A drone's electronics stand on a flat deck under a removable cover. A wall inside the cover comes down round them, and this seal closes the gap between wall and deck. The datum is the deck's centre; Y runs aft.

- The wall is 3 mm thick. Its centre line is a rectangle at X = ±164 mm, from Y = −276 to 226 mm, with 20 mm corners.
- Its lower edge stops 4 mm above the deck.
- Leads 4 mm thick cross the seal in notches of the wall: at X = 4, 14 and 24 in front, and at 58, ±68 and ±100 behind. The notches are 4.3 mm wide, and their roofs lie 10.15 mm above the deck.
- Edge trim round service openings reaches out to X = ±155.5 mm. The deck ends at Y = −286.
- It is glued to the deck, keeps out spray and soot, and survives repeated removal of the cover.
- 60 a year.

Soft foam suits this joint: it closes on an uneven wall edge with little force and gives way under a lead that is pressed into it.

The sheet is 6 mm thick, so the wall squeezes it by a third, to 4 mm. The band is 8 mm wide and follows the wall's centre line. That leaves 2.5 mm on either side of the 3 mm wall for misplacement of the cover. It also stays 4.5 mm clear of the edge trim and 6 mm inside the deck's front edge.

I cut it by laser as one closed ring, 336 × 510 mm outside, because a joint between strips would be the first place to leak. No recesses are cut for the leads: they lie on top of the foam in the wall's notches, so the ring keeps its full section all round.

With the notches' roofs at 10.15 mm the joint would leak at the leads: a 4 mm lead on the 6 mm foam reaches 10 mm above the deck, 0.15 mm short of its notch's roof, so nothing presses it into the foam, and spray and soot can pass at all eight notches. I therefore ask the wall's designer to bring the roofs down by 3.15 mm, to 7 mm above the deck. The wall then presses each lead 3 mm into the foam, half the foam's thickness, and at the wall's lower edge only 0.4 mm stays open on either side of the lead, which the foam swells into. Roofs only 2 mm lower would hold the whole lead above that edge, with corners 2 mm wide beside it that the foam wouldn't fill. A smear of silicone grease in each notch closes the 0.15 mm of play on either side of the lead, and is renewed whenever the cover has been off. The gasket needs no change for this.

The model, in build123d:

```python
"""Deck gasket."""

from build123d import *

BULKHEAD_X = 164
BULKHEAD_YS = (-276, 226)
DECK_GASKET_W = 8
DECK_GASKET_T = 6


def round_deck(width):
    """A band round the avionics and the service windows."""
    front, rear = BULKHEAD_YS
    with BuildSketch() as band, Locations((0, (front + rear) / 2)):
        RectangleRounded(2 * BULKHEAD_X + width, rear - front + width, 20 + width / 2)
        RectangleRounded(2 * BULKHEAD_X - width, rear - front - width, 20 - width / 2, mode=Mode.SUBTRACT)
    return band.sketch


with BuildPart() as gasket:
    extrude(round_deck(DECK_GASKET_W), DECK_GASKET_T)

result = gasket.part
```
